A landing tray stands on a tilting round plate of 250 mm radius, and must come off without disturbing the bellows clamped beneath that plate. Four identical pieces link the two. Each lies along a line 120 mm beside the centre; distances count along this line from the point nearest the centre. The plate has M8 threads at 125 and 200 mm. A flat-bottomed tray rib, 38 mm wide, lies directly above and has M8 threads in its underside at 280 and 312 mm. The bellows is 572 mm across. A hard, off-centre landing puts about 500 N on one piece at the rib's screws, downward. It is exposed to spray, and hands come near it. We order 160 a year.

The tray's screws must be reached from below, outside the bellows, so the piece has to reach past the plate's edge. A flat bar of 9.53 mm 5052-H32 does that: 44 mm wide, from 108 to 328 mm along the line.

At its outer corner the plate's edge lies at 206 mm, so 500 N at 296 mm has a lever of 90 mm. The full section then sees 500 × 90 / (44 × 9.53² / 6) = 68 MPa. At the countersunk hole just inside the edge it can reach about 100 MPa, half the alloy's yield, before the rib above helps.

The two inner holes are countersunk on top, because the rib lies flat over them. The two outer ones are plain 9 mm holes for screws from below. Laser cutting suits the flat outline. The ends have 10 mm corners, and tumbling takes the sharp edges off before painting.

The model, in OpenSCAD:

```openscad
// Tray arm. Lies on the top plate, under a rib of the tray.

$fn = 96;

FLOOR_T = 9.53;
CLEAR = 9;   // M8
SINK = 18;   // M8
RIB_SCREWS = [280, 312];
ARM_W = 44;
ARM_ENDS = [108, 328];
ARM_SCREWS = [125, 200];  // the tray is screwed on from below, outside the bellows
CORNER_R = 10;
eps = 0.01;

module rounded_rectangle(w, l, r) {
    offset(r = r)
        square([w - 2 * r, l - 2 * r], center = true);
}

module holes(d, points) {
    for (p = points)
        translate(p)
            circle(d = d);
}

// 90 degree sink, widest at z
module countersink(d, points, z) {
    depth = d / 2 - 0.1;
    for (p = points)
        translate([p[0], p[1], z - depth])
            cylinder(h = depth + eps, r1 = 0.1, r2 = d / 2 + eps);
}

difference() {
    linear_extrude(height = FLOOR_T)
        difference() {
            translate([0, (ARM_ENDS[0] + ARM_ENDS[1]) / 2])
                rounded_rectangle(ARM_W, ARM_ENDS[1] - ARM_ENDS[0], CORNER_R);
            holes(CLEAR, [for (y = concat(ARM_SCREWS, RIB_SCREWS)) [0, y]]);
        }
    countersink(SINK, [for (y = ARM_SCREWS) [0, y]], FLOOR_T);
}
```
